Behind a switch's door handle, this back guides the door catch and leads the switch's shaft in as the door shuts. From the handle's axis and its base's rear plane: the PA6-GF30 base has a recess 59 mm wide and 2 mm deep; the door, 1.5 to 2 mm thick, lies 1.3 mm behind, with a 31 mm hole, screws 48 mm apart at 30°, and 2 mm foam to be squeezed by 35%; the 6 mm square shaft has a 4 mm tip and, 4 mm behind it, a 14 × 2.5 mm cross pin, level in OFF and upright in ON, and must enter in both. The catch, 25 mm wide and 4 mm thick, reaches from 17 mm below to 11 mm above the axis, has a 4 mm tail that ends 23.5 mm below the axis and rises 3.3 mm against a 4.5 mm spring, 14 mm long; a release pin pushes the tail up until the pin's head meets the back; a 7.2 mm pin head, 16.5 mm to the left, lifts it by a 45° ramp with about 25 N. Make 20,000 yearly.

The shaft may meet the door off centre, so the back opens toward it as a funnel, 26.4 mm wide at the mouth and 9 mm at the throat. A 4 mm tip is caught up to 11 mm off the axis. But the cross pin follows 4 mm behind it and reaches 7 mm to each side. Along the pin, which is sideways in OFF and up or down in ON, the shaft may therefore be only 13.2 − 7 = 6.2 mm off; beyond that the pin strikes the mouth's rim and the door won't shut. The funnel sits in a 30 mm spigot that passes the door's hole. A groove between the two keeps the funnel's wall near 1.9 mm, for even moulding. Behind the groove's floor the two merge into a ring up to 3.8 mm thick, where a slight sink does no harm.

Two crossed slits of 15.2 × 3.2 mm let the cross pin through in OFF and in ON.

On the front, low walls form a channel 25.4 mm wide for the catch, whose ends stop it after 3.3 mm. A pocket above holds the spring. A 1.9 mm wall under the pin's head takes the ramp's side thrust, which would otherwise tilt the pin.

Standoffs round the screw holes are 1.3 mm high, so tightening squeezes the foam by 35% and no more. The back is PA6-GF30 like the base, so the two can be welded. The ultrasonic weld needs energy directors, since flat faces would heat all over and melt unevenly. So a pointed ring 0.5 mm high, 0.6 mm wide at its foot and 6 mm across stands round each screw hole, on the front, where the base's screw bosses rest; the weld melts it flat.

The model, in FreeCAD:

```python
"""Base back. Guides the catch. Its funnel goes through the door and leads the shaft to a throat that is slit for the cross pin"""

import math
import FreeCAD as App
import Part
from FreeCAD import Vector

DRAFT = 0.5
STANDOFF = 1.3
BASE_R = 32
BACK_R = 29.4
BACK_T = 2
SPIGOT_R = 15
GATE_SINK = 0.5  # room for a gate's vestige
DOOR_SCREW_R, DOOR_SCREW_A = 24, 30
DIRECTOR_R, DIRECTOR_W, DIRECTOR_H = 3, 0.6, 0.5  # pointed rings that the weld melts
PLUNGER_X = -16.5
CROSS_D = 2.5
CROSS_L = 14
THROAT_R = 4.5
CATCH_Z = 2.1
CATCH_T = 4
CATCH_X = 12.5
CATCH_Y = (-17, 11)
CATCH_LIFT = 3.3
CATCH_SPRING = 14
PUSH_HEAD = 7.2
RELEASE_Y = CATCH_Y[0] - 3.2 - CATCH_LIFT


def drafted(x0, x1, y0, y1, z0, z1, angle=DRAFT):
    """A block that narrows with draft on its way up from z0 to z1, or widens if the angle is negative."""
    x0, x1 = sorted((x0, x1))
    y0, y1 = sorted((y0, y1))
    d = (z1 - z0) * math.tan(math.radians(angle))
    # a wedge narrows along y, so it is made lying down
    wedge = Part.makeWedge(x0, z0, -y1, -y1 + d, x0 + d, x1, z1, -y0, -y0 - d, x1 - d)
    return wedge.rotated(Vector(0, 0, 0), Vector(1, 0, 0), 90)


def outline(*corners):
    """A polygon in the XZ plane of corners (x, z), or (x, z, radius) where they are round."""
    edges = []
    ends = []
    for before, corner, after in zip(corners[-1:] + corners[:-1], corners, corners[1:] + corners[:1]):
        a, p, b = [Vector(c[0], 0, c[1]) for c in (before, corner, after)]
        if len(corner) == 3:
            r = corner[2]
            u = (a - p).normalize()
            v = (b - p).normalize()
            half = u.getAngle(v) / 2
            start = p + u * (r / math.tan(half))
            end = p + v * (r / math.tan(half))
            middle = p + (u + v).normalize() * (r / math.sin(half) - r)
            edges.append(Part.Arc(start, middle, end).toShape())
            ends.append((start, end))
        else:
            ends.append((p, p))
    for this, following in zip(ends, ends[1:] + ends[:1]):
        edges.append(Part.LineSegment(this[1], following[0]).toShape())
    return Part.Face(Part.Wire(Part.sortEdges(edges)[0]))


low, high = CATCH_Y
profile = outline((THROAT_R, BACK_T), (THROAT_R + 2.3, BACK_T), (CATCH_X, -2.9, BACK_T / 2), (CATCH_X + 0.1, BACK_T), (BACK_R, BACK_T), (BACK_R, 0),
                  (SPIGOT_R, 0, BACK_T / 2), (SPIGOT_R - 0.2, -6), (SPIGOT_R - 1.8, -6), (THROAT_R, BACK_T - 0.5))
back = profile.revolve(Vector(0, 0, 0), Vector(0, 0, 1), 360)

# flat for the gate
back = back.cut(Part.makeBox(BASE_R - BACK_R + GATE_SINK, 2 * BACK_R, BACK_T, Vector(BACK_R - GATE_SINK, -BACK_R, 0)))

slit_x, slit_y = (CROSS_L + 1.2) / 2, (CROSS_D + 0.7) / 2
slit = drafted(-slit_x, slit_x, -slit_y, slit_y, -3, BACK_T)
back = back.cut(slit)
back = back.cut(slit.rotated(Vector(0, 0, 0), Vector(0, 0, 1), 90))

top = CATCH_T + CATCH_Z
guide = drafted(-CATCH_X - 1.9, CATCH_X + 1.9, RELEASE_Y + CATCH_LIFT, high + CATCH_LIFT + 1.6, BACK_T, top)
guide = guide.cut(drafted(-CATCH_X - 0.2, CATCH_X + 0.2, low, high + CATCH_LIFT, BACK_T, top, -DRAFT))
guide = guide.cut(drafted(-8, 8, 0, BACK_R, BACK_T, top, -DRAFT))
guide = guide.cut(drafted(-2.25, 2.25, 0, -BACK_R, BACK_T, top, -DRAFT))
# backs the lock pin's head against the ramp's thrust
guide = guide.fuse(drafted(-CATCH_X - 1, PLUNGER_X - 3, 0, -PUSH_HEAD / 2 - 2, BACK_T, top))
guide = guide.cut(drafted(0, -BACK_R, -PUSH_HEAD / 2 - 0.1, CATCH_LIFT + 8.5, BACK_T, top, -DRAFT))

# pocket for the catch's spring
pocket = drafted(-4, 4, high + CATCH_LIFT + 2, high + CATCH_SPRING + 1.8, BACK_T, BACK_T + 5)
pocket = pocket.cut(drafted(-2.4, 2.4, high, high + CATCH_SPRING, BACK_T, BACK_T + 5, -DRAFT))

back = back.fuse(guide).fuse(pocket)

screws = []
for angle in (DOOR_SCREW_A, DOOR_SCREW_A + 180):
    a = math.radians(angle)
    screws.append(Vector(DOOR_SCREW_R * math.cos(a), DOOR_SCREW_R * math.sin(a), 0))
# energy director for the weld to the base's screw bosses
director = outline((DIRECTOR_R - DIRECTOR_W / 2, BACK_T), (DIRECTOR_R, BACK_T + DIRECTOR_H), (DIRECTOR_R + DIRECTOR_W / 2, BACK_T))
director = director.revolve(Vector(0, 0, 0), Vector(0, 0, 1), 360)
for p in screws:
    back = back.fuse(Part.makeCylinder(3.6, 2 * STANDOFF, p - Vector(0, 0, STANDOFF)))
    back = back.fuse(director.translated(p))
for p in screws:
    back = back.cut(Part.makeCylinder(1.9, 2 * BACK_T, p - Vector(0, 0, BACK_T)))

result = back.removeSplitter()
Part.show(result)
```
